A pin locks the turning deck of a stone saw. Design the guide that leads it. Zero is the underside of a 15 mm steel plate, up positive.

The plate has a 40 mm bore for the guide. A hydraulic cylinder hangs below it, and four M6 screws on a 44 mm square come up through cylinder and plate with 20 mm of thread to spare. The pin's shank is 29.97 mm in diameter; when locked it spans 40 to 103 mm. Above that it tapers to 23 mm and enters a bush in the deck, whose mouth is at 106 mm. Unlocking draws it down 27 mm, to a tip height of 96 mm. A standard 30 x 38 x 5 wiper must be fitted.

A jammed blade pushes the pin sideways with 10 kN, at about 115 mm. Slurry falls from above; the pin is greased by hand. 150 a year.

The side load acts just over the guide, so the guide should reach as high as it can. It ends at 100 mm, 6 mm under the deck's bush, and supports the shank from 40 to 95 mm. On 30 x 55 mm, 10 kN averages 6 MPa, but it acts 47.5 mm above the middle of that length, so the top edge sees about 6 x (1 + 6 x 47.5 / 55) = 37 MPa. Cast iron bears that, since the locked pin stands still; greased, it also suits a slow steel pin, so it needs no separate bush.

The load also tries to tip the guide: 10 kN x 100 mm = 1.0 kN m. A body of 78 mm gives it a wide heel, and the far pair of M6 screws then holds about 7.6 kN each. A 39.97 mm spigot fills the plate's bore and fixes the position.

It is turned from continuous-cast bar, bore and spigot in one chucking, then tapped. A nipple in the side feeds grease at 65 mm. The wiper sits in the top 5 mm. It seals while the pin is up; with the pin drawn down its lip is open, so slurry must be wiped away and grease renewed often.

CAD program (build123d, mm):

```python
"""Index guide. Its spigot stands in the lock bed, and the cylinder's screws hold it; it leads the pin to just under the deck's bushes."""

import math
from build123d import *

INDEX_PIN = 30
INDEX_BOLTS = 44
LOCK_BED = (140, 15)
INDEX_GUIDE, INDEX_SPIGOT, INDEX_WIPER = (78, 100), 40, (38, 5)
BACK = (0, 1, 0)
UP = (0, 0, 1)
DOWN = (0, 0, -1)
LEAD_IN = 0.8
HANGING = (Align.CENTER, Align.CENTER, Align.MAX)


def at(x=0, y=0, z=0, up=UP, along=None):
    """A place whose own z points along up, and whose own x along along."""
    return Location(Plane((x, y, z), x_dir=along, z_dir=up))


def on_corners(x, y, z=0, up=UP):
    return [at(a, b, z, up) for a in (-x, x) for b in (-y, y)]


def holes(places, d, depth, mouth=0):
    """Holes into the faces that the places stand on. mouth: the diameter of a 90 degree countersink or lead-in."""
    with Locations(*places):
        Cylinder(d / 2, depth, align=HANGING, mode=Mode.SUBTRACT)
        if mouth:
            Cone(d / 2, mouth / 2, (mouth - d) / 2, align=HANGING, mode=Mode.SUBTRACT)


def turned(profile, edge=0.5, plane=Plane.XZ, mode=Mode.ADD):
    """Revolves (diameter, z) points about z; square outside corners get a lead-in of edge, or of a point's third number."""
    points, out = [Vector(p[0] / 2, p[1]) for p in profile], []
    way = math.copysign(1, sum(a.cross(b).Z for a, b in zip(points, points[1:] + points[:1])))
    for given, before, here, after in zip(profile, points[-1:] + points, points, points[1:] + points[:1]):
        a, b, size = (here - before).normalized(), (after - here).normalized(), given[2] if len(given) > 2 else edge
        out += [here - a * size, here + b * size] if size and here.X and a.cross(b).Z * way > 0.99 else [here]
    with BuildSketch(plane) as section:
        Polygon(*((p.X, p.Y) for p in out), align=None)
    revolve(section.sketch, Axis(plane.origin, plane.y_dir), mode=mode)


GREASE_NIPPLE_D = 6  # thread, major diameter
NIPPLE, NIPPLE_TAP, GREASE_WAY = GREASE_NIPPLE_D, 8, 5  # DIN 71412 A, M6


def grease_ways(places, depth):
    """Tapped for a nipple, and drilled on at the tap's core size."""
    holes(places, GREASE_WAY, depth)
    holes(places, NIPPLE, NIPPLE_TAP)


INDEX_SCREWS = on_corners(INDEX_BOLTS / 2, INDEX_BOLTS / 2, 0, DOWN)
INDEX_NIPPLE = at(0, INDEX_GUIDE[0] / 2, INDEX_GUIDE[1] - 35, BACK)

(outside, top), spigot, foot, lip = INDEX_GUIDE, INDEX_SPIGOT - 0.03, LOCK_BED[1], INDEX_GUIDE[1] - INDEX_WIPER[1]
with BuildPart() as guide:
    turned([(INDEX_PIN, 0), (spigot, 0), (spigot, foot), (outside, foot), (outside, top), (INDEX_WIPER[0], top), (INDEX_WIPER[0], lip), (INDEX_PIN, lip)], LEAD_IN)
    holes([Pos(0, 0, foot) * place for place in INDEX_SCREWS], 6, 22)
    grease_ways([INDEX_NIPPLE], outside / 2)

result = guide.part
```
